Floor of a cabinet's upper bay, above reagent stores. Datum: cabinet's front left corner at deck level; x right, y back.

- Fits between side panels at x = 1.5 and 708.5, and between their flanges at y = 22.5 and 547.
- Bears 14 kg of units, and a partition at x = 353.5 that brings down 150 N.
- Nineteen hoses, 10 to 13 mm thick, and a 50 mm motor pass down round (182, 221) and spread to the rear.
- An 8 mm wax spout stands at (272, 168), an 8 mm exhaust tube at (170, 415).
- A filter, 255 x 205 mm, rests at (550, 136) and draws air from below.
- 4.2 mm tapping screws: (42, 460), (158, 520), (192, 505), (328, 505), (254, 425), (326, 425), (462, 445), (674, 529), (438, 335), (671, 335).
- M4 earth studs: (400, 440), (435, 440), (400, 530).
- Cable grommet for a 32 mm hole: (402, 310).
- Solvent vapour; 600 a year.

Two large openings and 14 kg of units share this floor, so its edges have to supply the stiffness. It is 1.5 mm DC01 sheet, laser-cut and folded, then welded into the cabinet and powder coated with it. The three earth studs, and a circle of 12 mm round each on the top face, are masked from the powder, so that the ring terminals lie on bare metal.

All four sides are folded down 30 mm. The left and right flanges are also the faces that are welded to the side panels. The plate is 519.5 mm deep, which leaves 2.5 mm to the panels' flanges at front and rear.

The hose opening is 250 x 290 mm, with its centre 29 mm behind the motor's axis because the hoses spread to the rear. Strips of 55.5 mm and 46.5 mm remain beside it, towards the side panel and the partition.

The wax spout's place falls inside that opening, 35 mm from its edge. A tongue 24 mm wide reaches in to hold it.

The filter's opening is 225 x 175 mm, which leaves a rim of 15 mm all round for the cartridge to rest on. Screw holes are 3.3 mm, for the tapping screws to cut their thread.

The part in FreeCAD (millimetres):

```python
"""Deck. x and y count from the cabinet's front left corner; z counts from the floor on which the cabinet stands, so the deck's top face is at z = 760."""

import FreeCAD as App
import Part
from FreeCAD import Vector
from math import sqrt

LEFT, RIGHT, FORE, AFT, DOWN, UP = (-1, 0, 0), (1, 0, 0), (0, -1, 0), (0, 1, 0), (0, 0, -1), (0, 0, 1)
W, D, T = 710, 550, 1.5
FRONT = 21
BACK = D - T
RAIL_Z, DECK_Z = 724, 760
PILOT = 3.3
TUBE_D = 8
SPOUT_AT = (272, 168, RAIL_Z + 2)
EXHAUST_AT = (170, 415, RAIL_Z + 2)
CHAMBER = Vector(182, 221, 901)
HOUSING_X = (420, 680)
HOUSING_Y = (32, 242)
FILTER = (255, 205, 70)
FILTER_AT = (sum(HOUSING_X) / 2, HOUSING_Y[1] - T - 2 - FILTER[1] / 2, DECK_Z)
PUMP_AT, BLOCK_AT, TRAP_AT, SUPPLY_AT = (100, 490, DECK_Z), (260, 505, DECK_Z), (290, 425, DECK_Z), (568, 487, DECK_Z)
PUMP_LUGS, BLOCK_LUGS, TRAP_LUGS, SUPPLY_LUGS = [(-58, -30), (58, 30)], [(-68, 0), (68, 0)], [(-36, 0), (36, 0)], [(-106, -42), (106, 42)]
BATTERY, STRAP_Y = (98, 151, 95), 335
BATTERIES = [(x, STRAP_Y, DECK_Z + T) for x in (505, 604)]
STRAP_X = (BATTERIES[0][0] - BATTERY[0] / 2 - 4, BATTERIES[1][0] + BATTERY[0] / 2 + 4)
STRAP_SCREWS = [(STRAP_X[0] - 14, STRAP_Y, DECK_Z + T), (STRAP_X[1] + 14, STRAP_Y, DECK_Z + T)]
LUG_T = 2
DECK_SCREWS = [(at[0] + x, at[1] + y, DECK_Z + LUG_T) for at, lugs in ((PUMP_AT, PUMP_LUGS), (BLOCK_AT, BLOCK_LUGS), (TRAP_AT, TRAP_LUGS), (SUPPLY_AT, SUPPLY_LUGS)) for x, y in lugs]
EARTHS = {  # earth studs: the piece that each is pressed into, its place, and the way that it points; only the deck's own are drilled here
    "supply": ("Deck-1", (400, 440, DECK_Z), UP), "bonds": ("Deck-1", (435, 440, DECK_Z), UP), "strap": ("Deck-1", (400, 530, DECK_Z), UP), "cover": ("Rear cover-1", (448, BACK, 840), FORE)}
GROMMET_D = 32
DECK_GROMMET = (402, 310, DECK_Z - T)


def block(a, b):
    """A box between two corners."""
    low = Vector(min(a.x, b.x), min(a.y, b.y), min(a.z, b.z))
    return Part.makeBox(abs(b.x - a.x), abs(b.y - a.y), abs(b.z - a.z), low)


def holes(points, d, reach=4):
    """Holes through whatever lies within reach of the points."""
    return [Part.makeCylinder(d / 2, 2 * reach, Vector(x, y, z - reach)) for x, y, z in points]


def pan(a, b, up, flanges, t=T):
    """A sheet between the outside corners a and b, with flanges {side: outside height} folded toward up at a radius of t; each laps those listed after it."""
    a, b, up, zone = Vector(*a), Vector(*b), Vector(*up), 2 * t

    def inset(sides, by):
        low, high = Vector(a), Vector(b)
        for s in sides:
            if sum(s) < 0:
                low = low - Vector(*s) * by
            else:
                high = high - Vector(*s) * by
        return low, high

    def edge(corners, out):
        p, q = corners
        return [v + out * (max(p.dot(out), q.dot(out)) - v.dot(out)) for v in (p, q)]

    flat = inset(flanges, zone)
    sheet = block(flat[0], flat[1] + up * t)
    parts = []
    for k, (side, high) in enumerate(flanges.items()):
        out = Vector(*side)
        p, q = edge(flat, out)
        c = p + up * zone
        mid = (out - up) * sqrt(0.5)
        bend = Part.Wire([
            Part.Arc(c + out * zone, c + mid * zone, c - up * zone).toShape(),
            Part.makeLine(c - up * zone, c - up * t),
            Part.Arc(c - up * t, c + mid * t, c + out * t).toShape(),
            Part.makeLine(c + out * t, c + out * zone),
        ])
        parts.append(Part.Face(bend).extrude(q - p))
        p, q = edge(inset(list(flanges)[:k], t + 0.2), out)
        parts.append(block(p + up * zone, q + up * high - out * t))
    return sheet.multiFuse(parts).removeSplitter()


def oblong(w, h, r, at):
    """A round-cornered block as thick as the deck."""
    box = Part.makeBox(w, h, T, Vector(at[0] - w / 2, at[1] - h / 2, DECK_Z - T))
    return box.makeFillet(r, [e for e in box.Edges if e.BoundBox.ZLength > T / 2])


deck = pan((T, FRONT + 4, DECK_Z), (W - T, BACK - 4, DECK_Z), DOWN, dict.fromkeys((LEFT, RIGHT, FORE, AFT), 30))

opening = oblong(250, 290, 40, (CHAMBER.x, 250))  # the hoses' way down
opening = opening.cut(oblong(64, 24, 10, (SPOUT_AT[0] + 20, SPOUT_AT[1])))  # a tongue stays for the waste spout
vent = oblong(FILTER[0] - 30, FILTER[1] - 30, 10, FILTER_AT[:2])  # fumes rise into the filters
deck = deck.cut(opening).cut(vent)

drills = holes(DECK_SCREWS + STRAP_SCREWS, PILOT)
drills += holes([(x, y, DECK_Z) for x, y, _ in (SPOUT_AT, EXHAUST_AT)], TUBE_D + 0.05)
drills += holes([at for on, at, _ in EARTHS.values() if on == "Deck-1"], 4)
drills += holes([DECK_GROMMET], GROMMET_D)

result = deck.cut(drills).removeSplitter()
Part.show(result)
```
